Under the thigh socket of a prosthetic leg, a fitting has to connect an aluminium wedge to the adapter's receiver. Measure from the centre of the receiver's dome seat, which lies up inside the wedge, down into the receiver. The wedge's face is at 10 mm and has four M6 threads on a 36 mm square. The receiver rests on a dome of 25 mm radius; its rim is 37 mm across at 20.4 mm and must tilt 7° any way. Its bore, 27 mm wide up to 34.3 mm, takes the pyramid. Its four M8 set screws press at 30.3 mm on the common inverted pyramid, 16.5 mm across at 35.5 mm and drawn in by 14° a side. The joint carries 1,470 N and up to 145 Nm, is wet at times, and is needed 1,500 times a year. Weight counts.

Plate, dome and pyramid are one piece, so no joint lies in the load path. Cutting that from a block would waste most of it; an investment casting gives the shape and also a hollow back. Stainless 420 is hardened after casting because the set screws bear on small spots.

The plate is 51 mm square and 7 mm thick, with its top at 17 mm. Tilted by 7°, the receiver's rim comes down to 20.4 × cos 7° − 18.5 × sin 7° = 18.0 mm and clears it by 1.0 mm. Screw heads must not stand up there, so the four holes are countersunk.

Inside the receiver, the pyramid's corners limit the tilt. Rounded to 19.04 mm across up to 34.5 mm, they would reach 9.52 × cos 7° + 34.5 × sin 7° = 13.65 mm, 0.15 mm into the wall of the bore, and touch it at 6.7°. So they keep that width only up to 31 mm, and taper from there to 17.04 mm across at the top. They reach 9.52 × cos 7° + 31 × sin 7° = 13.23 mm and clear the bore by 0.27 mm. The set screws press at 30.3 mm. Their points, 5.5 mm across, reach 2 mm into the taper, where the flats are still 9.9 mm wide.

From behind, the plate is hollowed to a 2.5 mm web with a 2.2 mm rim and solid bosses round the screws. The hollow runs up into the dome to 19 mm and stops below the pyramid's neck, which stays solid and 12.1 mm across. All 145 Nm as bending would be 490 MPa there.

The part in build123d (millimetres):

```python
"""Pyramid plate."""

import math
from typing import NamedTuple
from build123d import *

def tan(degrees):
    return math.tan(math.radians(degrees))


SIDES = (-1, 1)  # signs of the screws' x and y
PRESS = 0.04  # added to the diameter of the pyramid's round blank
DOME_R = 25
DOME_BASE = 17
DOME_BACK = 10
PYRAMID_TOP, PYRAMID_WIDTH, PYRAMID_FLANK, PYRAMID_ROOT, PYRAMID_ROOT_R, PYRAMID_D = 35.5, 16.5, 14, 23.3, 3, 19
PLATE_RIM, PLATE_WEB, PLATE_BOSS_D = 2.2, 2.5, 14  # the hollow back of the four-hole plate
PLATE_SIZE, PLATE_HOLES, PLATE_EDGE = 50, 36, 0.6  # four-hole plate, M6 on a 36 square


def outline(points, plane=Plane.XY, corners=None):
    """A closed outline. (u, v, r) is reached by an arc, counterclockwise if r is positive; corners: {place in the list: radius}."""
    edges = []
    for a, b in zip(points, points[1:] + points[:1]):
        start, end = Vector(*a[:2]), Vector(*b[:2])
        if len(b) > 2:
            chord = end - start
            rise = math.copysign(abs(b[2]) - math.sqrt(max(b[2] ** 2 - chord.length**2 / 4, 0)), b[2])
            edges.append(Edge.make_three_point_arc(start, (start + end) / 2 + Vector(chord.Y, -chord.X).normalized() * rise, end))
        else:
            edges.append(Edge.make_line(start, end))
    if sum(a[0] * b[1] - b[0] * a[1] for a, b in zip(points, points[1:] + points[:1])) < 0:
        edges = [Edge.make_line(e @ 1, e @ 0) if e.geom_type == GeomType.LINE else Edge.make_three_point_arc(e @ 1, e @ 0.5, e @ 0) for e in reversed(edges)]
    face = Face(Wire(edges))
    for k, radius in (corners or {}).items():
        face = face.fillet_2d(radius, [min(face.vertices(), key=lambda v: math.dist((v.X, v.Y), points[k][:2]))])
    return plane * face


def half_section(points):
    """What is revolved about z: (radius, height) round the section."""
    return outline(points, Plane.XZ)


class Drilling(NamedTuple):
    at: tuple
    along: tuple
    d: float  # a thread's major diameter
    depth: float  # of the full diameter
    pitch: float = 0
    thread: float = 0  # tapped length
    sink: float = 0
    reamed: bool = False
    flat: bool = False


def drilled(holes):
    """The room that each drill, tap and countersink takes."""
    rooms = []
    for hole in holes:
        r, core = hole.d / 2, (hole.d - hole.pitch) / 2
        mouth = [(hole.sink / 2, -1), (hole.sink / 2, 0), (r, hole.sink / 2 - r)] if hole.sink else [(r, -1)]
        thread = [(r, hole.thread), (core, hole.thread)] if hole.pitch else []
        points = [(0, -1), *mouth, *thread, (core, hole.depth), (0, hole.depth + (0 if hole.flat else core / tan(59)))]
        rooms.append(Plane(hole.at, z_dir=hole.along) * Solid.revolve(half_section(points), 360, Axis.Z))
    return rooms


LOW = (Align.CENTER, Align.CENTER, Align.MIN)
SHANK_R = (PYRAMID_D + PRESS) / 2
PYRAMID_TAPER = 4.5  # height over which the round corners draw in, to clear the receiver's bore at 7 degrees
PYRAMID_CROWN = [(SHANK_R, PYRAMID_TOP - PYRAMID_TAPER), (SHANK_R - 1, PYRAMID_TOP), (0, PYRAMID_TOP)]


def pyramid_flanks():
    """What the four flanks of a modular pyramid take off its round blank."""
    top, root = PYRAMID_WIDTH / 2, PYRAMID_WIDTH / 2 - (PYRAMID_TOP - PYRAMID_ROOT) * tan(PYRAMID_FLANK)
    flank = outline([(root, PYRAMID_ROOT), (15, PYRAMID_ROOT), (15, PYRAMID_TOP), (top, PYRAMID_TOP)], Plane.XZ.offset(15), {0: PYRAMID_ROOT_R})
    return [Rot(0, 0, turn) * Solid.extrude(flank, (0, 30, 0)) for turn in range(0, 360, 90)]


DOME_FOOT = math.sqrt(DOME_R**2 - DOME_BASE**2)
DOME = [(0, DOME_BASE), (DOME_FOOT, DOME_BASE), (SHANK_R, math.sqrt(DOME_R**2 - SHANK_R**2), DOME_R), *PYRAMID_CROWN]
PLATE_SCREWS = [(x * PLATE_HOLES / 2, y * PLATE_HOLES / 2) for x in SIDES for y in SIDES]
PLATE_SCREW_HOLES = [Drilling((x, y, DOME_BASE), (0, 0, -1), 6.6, DOME_BASE - DOME_BACK + 1, sink=13.4) for x, y in PLATE_SCREWS]


def plate_plan(front, rear, half, radius):
    return outline([(front, -half), (rear, -half), (rear, half), (front, half)], corners=dict.fromkeys(range(4), radius))


def plate_body(plan, stock=0, blend=0):
    """Plate, dome and modular pyramid in one piece, before its back is hollowed."""
    with BuildPart() as plate:
        extrude(Pos(0, 0, DOME_BACK - stock) * plan, amount=DOME_BASE - DOME_BACK + stock)
        chamfer(plate.edges().group_by(Axis.Z)[-1], PLATE_EDGE)
        revolve(half_section(DOME), Axis.Z)
        if blend:
            fillet(plate.edges().filter_by(GeomType.CIRCLE).filter_by(lambda edge: abs(edge.radius - DOME_FOOT) < 0.01), blend)
        for room in pyramid_flanks():
            add(room, mode=Mode.SUBTRACT)
    return plate.part


def plate_hollow(plan, holes):
    """Between the rim and the screws' bosses, and up into the dome."""
    roof = DOME_BASE - PLATE_WEB
    with BuildPart() as hollow:
        with BuildSketch(Plane.XY.offset(DOME_BACK - 2)) as pocket:
            add(plan)
            offset(amount=-PLATE_RIM)
            for x, y, _ in (hole.at for hole in holes):
                with Locations((x + math.copysign(10, x), y + math.copysign(10, y))):
                    RectangleRounded(PLATE_BOSS_D + 20, PLATE_BOSS_D + 20, PLATE_BOSS_D / 2, mode=Mode.SUBTRACT)
        extrude(pocket.sketch, amount=roof - DOME_BACK + 2)
        fillet(hollow.edges().group_by(Axis.Z)[-1], 1)
        with Locations((0, 0, roof)):
            Cone(DOME_FOOT - 3, SHANK_R - 3, 4.5, align=LOW)
    return hollow.part


def four_hole_plan():
    half = (PLATE_SIZE + 1) / 2
    return plate_plan(-half, half, half, 5)


with BuildPart() as plate:
    add(plate_body(four_hole_plan()))
    add(plate_hollow(four_hole_plan(), PLATE_SCREW_HOLES), mode=Mode.SUBTRACT)
    add(drilled(PLATE_SCREW_HOLES), mode=Mode.SUBTRACT)

result = plate.part
```
